Each cleaning tool of a floor robot rises and falls on two 16 mm rods, and this part holds their ball bushes under the deck. Measure down from the deck's underside and sideways from the unit's centre. The rods stand at ±46 mm across. Each runs in two flanged bushes, back to back about a plane 135 down, with 48 mm flanges, 28 mm bodies and four M4 holes on a 38 mm circle. A 33 mm actuator tube hangs on the centre line from a cross bolt 20 down, reaches past the bushes, and must come out forward; a key must reach its bolt from the side. Its gearbox and motor, 36 mm wide, reach from 18 behind the centre to 56 ahead and end 122 down. M6 screws come through the deck on a 40 x 206 pattern, the 40 lying fore and aft. The next unit is 95 mm behind, and another 118 ahead. A dragging tool pulls 165 N fore or aft at the floor, 454 down. Yearly need: 800, for wet surroundings.

Both bush seats on one plate keep the bores parallel, and tightening the flange screws with the rod in place brings them in line, so I fold a hat section from a single 6 mm mild steel blank: a floor, two legs and two outward feet. It is laser cut, folded, drilled and tapped in a jig, and powder coated.

It is 138 mm high and 64 long, which leaves 31 mm to the next cage behind and 95 − 32 − 56 = 7 to the gearbox that juts out of it. The legs stand 154 apart inside; the bush flanges end at 70 mm from the centre and the bends begin at 71.

The drag twists each half of the floor with 165 × 319 / 2 = 26 N m. Across a rod hole 46 mm of width remains, so the shear is 3 × 26,300 / (46 × 6²) = 48 MPa. At 3 mm it would be 190, too much for this steel. The same 6 mm gives the M6 and M4 threads enough depth. The two bushes on a rod share four M4 holes, so each takes two screws, diagonally, and every screw has the full 6 mm.

A 40 mm slot, open at the front, lets the actuator out without stripping the bushes. Where the way ahead is free, it comes forward. On a unit with another 95 mm ahead it can't: the tube must go 32 + 16.5 = 48.5 mm forward to leave the slot, but the gearbox meets the next one after 95 − 56 − 18 = 21. With another 118 ahead it can't either, after 118 − 56 − 18 = 44. There it comes down, and a 36 mm slot would hold the 36 mm gearbox back. At 40 wide, with a square end 20 behind the centre, the slot clears the gearbox by 2 mm at the sides and behind. It stays 2 mm short of the bush flanges, which begin at 46 − 24 = 22, and leaves 32 − 20 = 12 mm of floor to join the two halves. With the machine raised, the tool off its rods and the cross bolt out, the rods and the actuator come down together.

That is down, where the brief asks for forward. To come forward everywhere, the units must stand 140 mm apart, as 64 of cage and 74 of gearbox make 138, and the row of three grows by 2 × 140 − 95 − 118 = 67 mm. The lead engineer must choose between the two. A 12 mm hole in each leg passes the key.

The model, in FreeCAD:

```python
"""Lift cage. z = 0 is its underside. The actuator comes out forward through the slot in its floor, or down if another unit stands close ahead."""

import math
import FreeCAD as App
import Part
from FreeCAD import Vector


def sin(degrees):
    return math.sin(math.radians(degrees))


def cos(degrees):
    return math.cos(math.radians(degrees))


SIDES = (-1, 1)  # left, right
DECK_Z = 460
DECK_T = 6
DECK_LOW = DECK_Z - DECK_T
LIFT_ROD_Y = 46
LIFT_ROD_D = 16
CAGE_L, CAGE_IN, CAGE_T, CAGE_Z, CAGE_SCREWS, CAGE_SLOT = 64, 77, 6, 316, (40, 206), 40
BUSH_PCD = 38
ACTUATOR_Z = 434


def ring(d, count, start=0):
    """Evenly spaced places on a circle."""
    return [(d / 2 * cos(start + 360 * k / count), d / 2 * sin(start + 360 * k / count)) for k in range(count)]


def grid(dx, dy, x=0, y=0):
    """The four corners of a rectangle about x, y."""
    return [(x + i * dx / 2, y + j * dy / 2) for i in SIDES for j in SIDES]


def outline(*corners):
    """A face through corners (x, y) or (x, y, radius)."""
    points = [Vector(c[0], c[1], 0) for c in corners]
    starts, ends, arcs = [], [], []
    for i, (point, corner) in enumerate(zip(points, corners)):
        radius = corner[2] if len(corner) > 2 else 0
        if not radius:
            starts.append(point)
            ends.append(point)
            arcs.append(None)
            continue
        back = (points[i - 1] - point).normalize()
        ahead = (points[(i + 1) % len(points)] - point).normalize()
        angle = back.getAngle(ahead) / 2
        reach = radius / math.tan(angle)
        middle = point + (back + ahead).normalize() * (radius / math.sin(angle) - radius)
        starts.append(point + back * reach)
        ends.append(point + ahead * reach)
        arcs.append(Part.Arc(starts[-1], middle, ends[-1]).toShape())
    edges = []
    for i, arc in enumerate(arcs):
        edges.append(Part.LineSegment(ends[i - 1], starts[i]).toShape())
        if arc:
            edges.append(arc)
    return Part.Face(Part.Wire(edges))


def discs(d, places, height):
    """Round bars standing on z = 0."""
    return [Part.makeCylinder(d / 2, height, Vector(x, y, 0)) for x, y in places]


def bent(thickness, radius, *path):
    """The section of a strip folded along path, with that inside radius; the metal lies left of the path."""
    points = [Vector(x, y, 0) for x, y in path]
    ways = [(b - a).normalize() for a, b in zip(points, points[1:])]
    lefts = [Vector(-w.y, w.x, 0) for w in ways]
    first, last = points[0] + lefts[0] * thickness, points[-1] + lefts[-1] * thickness
    near, far = [path[0]], [(first.x, first.y)]
    for corner, a, b in zip(points[1:], lefts, lefts[1:]):
        turns_left = a.cross(b).z > 0
        near.append((corner.x, corner.y, radius + thickness * turns_left))
        other = corner + (a + b) * (thickness / (1 + a.dot(b)))
        far.append((other.x, other.y, radius + thickness * (not turns_left)))
    return outline(*near, path[-1], (last.x, last.y), *far[::-1])


def about(centre, places):
    return [(centre[0] + x, centre[1] + y) for x, y in places]


ROD_HOLES, FLANGE_HOLES = [(0, s * LIFT_ROD_Y) for s in SIDES], ring(BUSH_PCD, 4, 45)
BUSH_HOLES = [p for centre in ROD_HOLES for p in about(centre, FLANGE_HOLES)]

half, high, foot = CAGE_IN + CAGE_T, DECK_LOW - CAGE_Z, CAGE_SCREWS[1] / 2 + 14

section = bent(CAGE_T, CAGE_T, (-foot, high - CAGE_T), (-half, high - CAGE_T), (-half, 0), (half, 0), (half, high - CAGE_T), (foot, high - CAGE_T))
section.Placement = App.Placement(Vector(-CAGE_L / 2, 0, 0), App.Rotation(Vector(1, 1, 1), 120))  # x, y to y, z
cage = section.extrude(Vector(CAGE_L, 0, 0))

cuts = discs(LIFT_ROD_D + 2, ROD_HOLES, high) + discs(6, grid(*CAGE_SCREWS), high) + discs(4, BUSH_HOLES, high)  # M6, M4
side = CAGE_SLOT / 2
cuts.append(outline((-CAGE_L, -side), (side, -side, 4), (side, side, 4), (-CAGE_L, side)).extrude(Vector(0, 0, high)))  # the actuator's gearbox drops through
cuts.append(Part.makeCylinder(12 / 2, 2 * foot, Vector(0, -foot, ACTUATOR_Z - CAGE_Z), Vector(0, 1, 0)))  # for the key of the actuator's bolt

result = cage.cut(cuts)
Part.show(result)
```
